Round air pads of a measuring machine's carriage need a smooth, straight path along an aluminium beam.

- Pads are 65 mm across and float on about 10 µm of air; each bears roughly 500 N at rest.
- Their centres run 253 mm from the middle of the beam's face. The flat face ends at 288 mm.
- The path is 4060 mm long and must be straight to 0.01 mm per metre; the beam's own face is only straight to 2 mm.
- When the air fails, the pads settle on the path and may slide a little.
- The hall drifts between 10 and 30 °C, and the beam must not bow.
- Coating baths within reach take 3 m.
- Three paths per machine, 15 machines a year.

The beam is some fifty times too crooked for the pads, so the running face is a separate thin strip, bedded in resin while a granite master holds it straight.

- **Material:** aluminium 6061, which grows with the beam. Steel would bow it with every change of temperature.
- **Section:** 70 x 3 mm. The width fills the face out to its end at 288 mm and leaves 2.5 mm beyond the pad on each side. At 3 mm the strip bends easily onto the master.
- **Length:** 2030 mm, half the path, because of the coating bath. Two halves butt on the same master, so they lie flush.
- **Process:** sawn from strip, its face ground for the air film, then anodised against wear when pads settle.
- **No holes:** the resin holds it, and a screw hole would let air escape under a pad.

CAD program (build123d, mm):

```python
"""Cross track: one of the two halves of a path.

x runs along the beam. y = 0 is the strip's middle, 253 mm from the middle of the beam's face.
The resin holds the underside at z = 0; the pads run on the top at z = 3.
"""

from build123d import *

BASE = (Align.CENTER, Align.CENTER, Align.MIN)
STROKE, SWITCH_LEAD, BRAKING = {"X": 4000, "Y": 3000, "Z": 2000}, 5, {"X": 45, "Y": 40, "Z": 15}
TRAVEL = {axis: STROKE[axis] + 2 * (SWITCH_LEAD + BRAKING[axis]) for axis in STROKE}
BEAM_FRONT, BEAM_REAR = {1: -2650, -1: -2130}, 2600
TRACK_T, LIFT_TRACK_W, SIDE_TRACK_W, CROSS_TRACK_W = 3, 150, 45, 70
SCALE_BED_T = 2
SLOPE_TRACK_W = 80
RAIL_FRONT = -2550
WALL_X, END_PLATE_T = 2050, 20
CROSS_L = 2 * (WALL_X - END_PLATE_T)
SCALE_W = 10
SCALE_L = {"X": TRAVEL["X"] + 30, "Y": TRAVEL["Y"] + 30, "Z": TRAVEL["Z"] + 120}


def strip(length, width, thickness):
    with BuildPart() as bar:
        Box(length, width, thickness, align=BASE)
    return bar.part


TRACKS = {
    "Master track": (BEAM_REAR - RAIL_FRONT, LIFT_TRACK_W, TRACK_T),
    "Side track": (BEAM_REAR - RAIL_FRONT, SIDE_TRACK_W, TRACK_T),
    "Slave track": (BEAM_REAR - BEAM_FRONT[-1], LIFT_TRACK_W, TRACK_T),
    "Cross track": (CROSS_L, CROSS_TRACK_W, TRACK_T),
    "Slope track": (CROSS_L, SLOPE_TRACK_W, TRACK_T),
    "Scale bed": (SCALE_L["X"], 2 * SCALE_W, SCALE_BED_T),
    "Y scale bed": (SCALE_L["Y"], 2 * SCALE_W, SCALE_BED_T),
}

result = strip(CROSS_L / 2, *TRACKS['Cross track'][1:])
```
